This part stands a sealed gear actuator on a flat member of a camera's levelling gimbal.

1. The actuator goes in from behind. Its nose is 48 mm across and 16 mm long, and its 62 mm round case seats on the rear face, with eight M3 x 25 screws on a 54 mm circle through 19 mm of case.
2. Its output turns just in front of the nose, so nothing may stand forward of it.
3. The axis lies 45 mm above the mounting surface.
4. Two M6 screws come up through that surface, 24 mm apart across the axis and 8 mm behind the front face. They reach up to 11 mm in.
5. Peak torque about the axis is 59 N m. The actuator's own bearing carries the axis.
6. Outdoor use; twenty a year.

The nose's length gives the thickness, 16 mm, and the case gives the head, a 62 mm disc. Below it a neck 36 mm wide runs down to the foot, with 6.5 mm fillets where they meet. A profile of one thickness is quickly milled from 6061-T6 plate, and the 48 mm pilot is bored through with a lead-in at the rear.

Round the bore 7 mm of wall remain. The eight M3 threads sit in it, 7.5 mm deep for the 6 mm of screw that arrives.

The torque tries to tip the block over one edge of its foot. Taken on the far screw alone, 30 mm from that edge, it pulls 59 / 0.030 = 2 kN, or about 100 MPa in an M6. The threads are 13.5 mm deep, so the screws never bottom. At the foot, with the two holes taken off, the neck sees about 20 MPa.

The model, in FreeCAD:

```python
"""Drive block. The drive's nose goes in from the back. Its own cross roller bearing carries this end of the axis.

The origin is on the axis, in the front face; z runs to the rear and y up, so the mounting surface is y = -45.
"""

import math

import FreeCAD as App
import Part
from FreeCAD import Vector

PITCH = {3: 0.5, 4: 0.7, 5: 0.8, 6: 1.0, 12: 1.75, 16: 2.0}
LEAD_IN = 0.5
BLOCK_WIDTH, BLOCK_THICK, BLOCK_DROP, FOOT_SCREW, FOOT_THREAD = 36, 16, 45, 12, 13.5
BLOCK_CORNER = 6.5
CARDAN_GEAR = (62, 19)
CARDAN_PILOT = 48
CARDAN_CIRCLE = 54
FORWARD, UP = Vector(0, 0, -1), Vector(0, 1, 0)


def polar(radius, angle, z):
    return Vector(radius * math.cos(math.radians(angle)), radius * math.sin(math.radians(angle)), z)


def bolt_circle(diameter, z, count=4, start=45):
    return [polar(diameter / 2, start + 360 * k / count, z) for k in range(count)]


def holes(points, direction, d, depth):
    return [Part.makeCylinder(d / 2, depth, p, direction) for p in points]


def tapped(points, direction, m, depth):
    """Blind threads, with the tap drill two pitches deeper."""
    return (holes(points, direction, m, depth)
            + holes(points, direction, m - PITCH[m], depth + 2 * PITCH[m]))


def seat(point, direction, d, depth):
    """A bore with a lead-in at its mouth."""
    return holes([point], direction, d, depth) + [
        Part.makeCone(d / 2 + LEAD_IN, d / 2, LEAD_IN, point, direction)]


FOOT_HOLES = [Vector(x, -BLOCK_DROP, BLOCK_THICK / 2) for x in (-FOOT_SCREW, FOOT_SCREW)]
CARDAN_SCREWS = bolt_circle(CARDAN_CIRCLE, BLOCK_THICK, 8, 0)


def block_outline(head_d):
    """A round head on a neck."""
    head_r, neck_x = head_d / 2, BLOCK_WIDTH / 2

    # The corner fillet touches the side of the neck and the round head
    x = neck_x + BLOCK_CORNER
    center = Vector(x, -math.sqrt((head_r + BLOCK_CORNER) ** 2 - x ** 2), 0)
    on_neck = Vector(neck_x, center.y, 0)
    on_head = center * (head_r / (head_r + BLOCK_CORNER))
    middle = center + (on_neck + on_head - center * 2).normalize() * BLOCK_CORNER
    foot = Vector(neck_x, -BLOCK_DROP, 0)

    def left(p):
        return Vector(-p.x, p.y, p.z)

    edges = [
        Part.LineSegment(left(foot), foot).toShape(),
        Part.LineSegment(foot, on_neck).toShape(),
        Part.Arc(on_neck, middle, on_head).toShape(),
        Part.Arc(on_head, Vector(0, head_r, 0), left(on_head)).toShape(),
        Part.Arc(left(on_head), left(middle), left(on_neck)).toShape(),
        Part.LineSegment(left(on_neck), left(foot)).toShape(),
    ]
    return Part.Face(Part.Wire(edges))


part = block_outline(CARDAN_GEAR[0]).extrude(Vector(0, 0, BLOCK_THICK))
part = part.cut(seat(Vector(0, 0, BLOCK_THICK), FORWARD, CARDAN_PILOT, BLOCK_THICK))
part = part.cut(tapped(CARDAN_SCREWS, FORWARD, 3, 7.5))
part = part.cut(tapped(FOOT_HOLES, UP, 6, FOOT_THREAD))

result = part.removeSplitter()
Part.show(result)
```
